This shaft turns the disc of a butterfly valve and carries half of its pressure load. Heights are from the pipe's axis: the disc's hub ends at 75 mm, with a socket below that is 18 mm round for 12 mm and then 14 mm square for 27 mm; 18 mm bushes lie at 95 to 115 mm and 185 to 205 mm in a 20 mm bore, which opens at 220 mm into a recess, 30 mm wide and 6 mm deep, for a 2 mm retaining washer, which a circlip in the recess's wall holds down; and above 226 mm an actuator with a 14 mm square socket, 36 mm deep, drives it. It takes 180 Nm and 9.4 kN sideways from the disc, must seal in the 20 mm bore against water and chemicals at 10 bar, must not be blown out when the actuator is off, and is needed 3,000 times a year.

Bending decides the material. 9.4 kN acts 30 mm from the middle of the lower bush, which gives about 280 Nm and 500 MPa in an 18 mm journal. Annealed stainless steel would bend, so the shaft is 420, hardened after turning and milling, with its journal ground to 17.95 mm.

Both ends are 13.9 mm squares. 180 Nm puts 322 MPa of torsion on them, which the hardened steel also holds. The upper one stands 34 mm out. The lower one's corners are turned down to 17 mm, and a short cone leads the journal through bushes and seat.

Above the bushes the shaft widens to 19.8 mm. This head carries a groove for a 2 mm O-ring, squeezed 20% in the 20 mm bore. A second groove, 16 mm in diameter and 2.6 mm wide at 221 mm, takes the retaining washer, which holds the 314 N that 10 bar puts on the bore.

CAD program (CadQuery, mm):

```python
"""Upper shaft."""

import cadquery as cq

PLAY, BREAK, LEAD_IN = 0.05, 0.5, 1
GROOVE_W = 2.7
GROOVE_DEPTH = 1.6
TOP = 226
STEM_BORE = 20
RECESS_H = 6
LAND = 75
STEM_D, HEAD_D, SQUARE, SQUARE_R, STEM_OUT = 18, 19.8, 14, 2.5, 34  # ISO 5211 square
SOCKET_ROUND = 12
SOCKET_SQUARE = 27
UPPER_HEAD_L = 20
NOSE_D = 17  # the lower square's corners are turned down for a cone that leads the journal through bushes and seat
KEEPER_T = 2
KEEPER_GROOVE_W = 2.6
KEEPER_GROOVE_D = 16
KEEPER_Z = TOP - RECESS_H
KEEPER_GROOVE_Z = KEEPER_Z + KEEPER_T / 2
STEM_SHOULDER = LAND - SOCKET_ROUND + 2
STEM_END = LAND - SOCKET_ROUND - SOCKET_SQUARE + 1
UPPER_RING = TOP - UPPER_HEAD_L + 5


def turned_groove(root, width, z):
    band = cq.Workplane("XY", origin=(0, 0, z - width / 2)).circle(root).circle(root / 2).extrude(width)
    return band.edges("%CIRCLE").edges(cq.selectors.RadiusNthSelector(0)).fillet(BREAK)


def ring_groove(bore, z):
    return turned_groove(bore - 2 * GROOVE_DEPTH, GROOVE_W, z)


stem = cq.Workplane("XY", origin=(0, 0, STEM_SHOULDER)).circle((STEM_D - PLAY) / 2).extrude(TOP - STEM_SHOULDER)
head = (
    cq.Workplane("XY", origin=(0, 0, TOP - UPPER_HEAD_L))
    .circle(HEAD_D / 2)
    .extrude(UPPER_HEAD_L)
    .edges("%CIRCLE")
    .chamfer(BREAK)
)
square = (
    cq.Workplane("XY", origin=(0, 0, STEM_END))
    .rect(SQUARE - 2 * PLAY, SQUARE - 2 * PLAY)
    .extrude(TOP + STEM_OUT - STEM_END)
    .edges("|Z")
    .fillet(SQUARE_R)
    .faces("<Z or >Z")
    .edges()
    .chamfer(LEAD_IN)
)
nose = (
    cq.Workplane("XZ")
    .polyline([
        (NOSE_D / 2, STEM_END),
        (STEM_D / 2, STEM_END),
        (STEM_D / 2, STEM_SHOULDER + LEAD_IN),
        (NOSE_D / 2, STEM_SHOULDER),
    ])
    .close()
    .revolve(360, (0, 0, 0), (0, 1, 0))
)

# The foot of the upper square, inside the head's rim
square_foot = cq.selectors.BoxSelector(
    (-STEM_D / 2, -STEM_D / 2, TOP - PLAY), (STEM_D / 2, STEM_D / 2, TOP + PLAY), boundingbox=True
)

result = (
    stem.union(head)
    .union(square)
    .edges(square_foot)
    .fillet(BREAK)
    .cut(nose)
    .cut(ring_groove(STEM_BORE, UPPER_RING))
    .cut(turned_groove(KEEPER_GROOVE_D, KEEPER_GROOVE_W, KEEPER_GROOVE_Z))
)
```
